An ice bin needs a lid that slides rearward under a fixed cover and leaves at least 270 mm of the mouth open. Dimensions run along the rim from the bin's front, and up from the rim's plane, which rises 2.7° to the rear.

Two polyethylene rails, 14 mm high, lie 228.5 to 250 mm from the centreline and start at 30 mm. The mouth's front wall is at 50 mm, behind a lip 6 mm high. The cover's rounded front edge is at 398 mm; inside, its roof is 43 mm up, its sides are 268 mm from the centreline, and a stop face stands at 785 mm. A polyethylene plug for a 16 mm hole, spin-welded in, shuts the place where foam is poured. One hand moves the lid with at most 20 N. It must insulate ice at 0 °C from air at 30 °C and stand daily washing. Yearly need: 3,000.

At 430 mm long, the lid reaches 32 mm under the cover when shut, and can travel 355 mm before it meets the stop. That opens 305 mm of the mouth.

I rotomould it in HDPE with a 3 mm skin, for a foam filling. Its top is 40 mm above the rim, 3 mm below the cover's roof. Between the rails its middle drops 10 mm into the mouth, which makes it 50 mm thick there, and the front of this drop stops against the mouth's wall.

The grooves leave 2 mm a side on the rails, since rotomoulded sizes scatter. The lid bears on the rail tops, and its front clears the lip by 2 mm. Filled, it weighs about 2.6 kg, so at a friction of 0.3 it needs 9 N uphill. A finger recess 8 mm deep on top and a notch 9 mm high below give the hand a grip in both directions.

The part in CadQuery (millimetres):

```python
"""Lid."""

import math

import cadquery as cq

SKIN = 3
EDGE, COVE = 5, 2  # radii of outside edges and of the tightest inside corners, save the thumb ridge's foot, which has 1
CORE_DRAFT = 2
RAIL_X, RAIL_Y, RAIL_H = (30, 830), 250, 14
MOUTH_X, MOUTH_Y = (50, 812), 228.5
LID_L, LID_Y, LID_Z, LID_BOW = 430, 266, (8, 40), 1900
LID_DROP, GROOVE_PLAY, GROOVE_MOUTH = 10, 2, 24
GRIP_Y, GRIP_L, GRIP_DEPTH, NOTCH_Y, NOTCH_H = 41, 66, 8, 56, 9
PLUG_D = 16
LID_FILL = (LID_L / 2, 0, -LID_DROP)


def slope(angle):
    return math.tan(math.radians(angle))


def prism(outline, a, b, grow, radius=0):
    """An outline of (x, z) or (x, z, corner radius), drawn from y = -a to -b, and grown all round."""
    points = [cq.Vector(p[0], p[1], 0) for p in outline]
    face = cq.Face.makeFromWires(cq.Wire.makePolygon(points, close=True))
    for point, p in zip(points, outline):
        r = (*p, radius)[2]
        if r:
            corner = min(face.Vertices(), key=lambda v: (v.Center() - point).Length)
            face = face.fillet2D(r, [corner])
    wire = face.outerWire().offset2D(grow, "intersection")[0]
    return (
        cq.Workplane("XZ", origin=(0, grow - a, 0))
        .placeSketch(cq.Sketch().face(wire))
        .extrude(b - a + 2 * grow)
    )


def bowed(length, half_width, bow, corner, inset, bottom, top, lean):
    """A block with a bowed front at x = 0, and round front corners. Its sides lean in, up to the plan at its top."""
    height = top - bottom
    spread = height * slope(lean)
    back, side, radius = length - inset, half_width - inset, corner - inset

    def cone(x, y, r):
        return cq.Workplane(cq.Solid.makeCone(r + spread, r, height, cq.Vector(x, y, bottom)))

    block = (
        cq.Workplane(origin=((back + spread - 20) / 2, 0, bottom))
        .rect(back + spread + 20, 2 * (side + spread))
        .extrude(height, taper=lean)
        .intersect(cone(bow, 0, bow - inset))
    )
    # each front corner is a piece of a cone, between the side and the bow
    y = side - radius
    x = bow - math.sqrt((bow - inset - radius) ** 2 - y**2)
    sector = (
        cq.Workplane(origin=(0, 0, bottom))
        .polyline([(x, y), (x, y + 20), (x - 20, y + 20), (x - 0.01 * (bow - x), 1.01 * y)])
        .close()
        .extrude(height)
    )
    rounded = cone(x, y, radius).intersect(sector)
    return (
        block.cut(sector)
        .cut(sector.mirror("XZ"))
        .union(rounded)
        .union(rounded.mirror("XZ"))
    )


def grown(core, by):
    def half_space(y):
        return cq.Workplane("XZ", origin=(0, y, 0)).rect(2000, 2000).extrude(500)

    half = core.intersect(half_space(10)).solids().val()
    outside = max(half.shell([], by).Shells(), key=lambda s: s.BoundingBox().DiagonalLength)
    half = cq.Workplane(cq.Solid.makeSolid(outside)).intersect(half_space(0))
    return half.union(half.mirror("XZ"))


def recess(outline, a, b, cove=COVE, lean=0, level=0, deep=EDGE):
    """What a recess takes from a core. Its ends lean in going up, and are at a and b at that level."""
    low, high = -100, 100
    low_in, high_in = [(z - level) * slope(lean) - deep for z in (low, high)]
    ends = (
        cq.Workplane("YZ")
        .polyline(
            [
                (-a - low_in, low),
                (-b + low_in, low),
                (-b + high_in, high),
                (-a - high_in, high),
            ]
        )
        .close()
        .extrude(600, both=True)
    )
    return (
        prism(outline, a - 30, b + 30, deep, cove + 1)
        .intersect(ends)
        .faces("<Y or >Y")
        .edges()
        .fillet(cove + deep)
    )


def stop(z):
    return (MOUTH_X[0] - z * slope(CORE_DRAFT), z)


low, high = LID_Z
lid = bowed(LID_L, LID_Y, LID_BOW, EDGE + 2, EDGE, -30, high - EDGE, 1)

# the dropped middle runs between the rails, and meets the front lip when shut
slab = prism([(-20, low), (500, low), (500, 60), (-20, 60)], -290, 290, -EDGE)
drop = prism(
    [(20, low), (*stop(low), COVE), stop(-LID_DROP), (500, -LID_DROP), (500, 30), (20, 30)],
    -244,
    244,
    -EDGE,
)
lid = lid.intersect(slab.union(drop))

groove = recess(
    [
        (-20, GROOVE_MOUTH),
        (RAIL_X[0], GROOVE_MOUTH, 6),
        (RAIL_X[0] + 16, RAIL_H, 8),
        (460, RAIL_H),
        (460, -30),
        (-20, -30),
    ],
    MOUTH_Y - GROOVE_PLAY,
    RAIL_Y + GROOVE_PLAY,
    lean=CORE_DRAFT,
)
grip = recess(
    [
        (-20, high - GRIP_DEPTH * (1 + 20 / GRIP_L)),
        (2 * GRIP_L, high + GRIP_DEPTH),
        (2 * GRIP_L, 70),
        (-20, 70),
    ],
    -GRIP_Y,
    GRIP_Y,
    lean=-10,
    level=high,
)
notch = recess(
    [(-20, low + NOTCH_H), (20, low + NOTCH_H, 8), (44, -8), (-20, -8)],
    -NOTCH_Y,
    NOTCH_Y,
    4,
    lean=25,
    level=low,
)
lid = lid.cut(groove).cut(groove.mirror("XZ")).cut(grip).cut(notch)

# thumb ridge in the finger recess
ridge = (
    cq.Workplane(
        cq.Plane(
            origin=(0, 0, high - GRIP_DEPTH),
            xDir=(1, 0, slope(7)),
            normal=(-slope(7), 0, 1),
        )
    )
    .workplane(offset=-EDGE - 0.5)
    .center(19, 0)
    .slot2D(42, 14, 90)
    .extrude(4.5, taper=45)
)
# the ridge is blended in all round its foot
lid = (
    lid.union(ridge)
    .edges(cq.selectors.BoxSelector((10, -22, 28), (28, 22, 30.45)))
    .fillet(EDGE + 1)
)


def lid_form(inset):
    return grown(lid, EDGE - inset)


skin = lid_form(0).cut(lid_form(SKIN))
plug_hole = cq.Workplane(origin=LID_FILL).circle(PLUG_D / 2).extrude(SKIN + 1)

result = skin.cut(plug_hole)
```
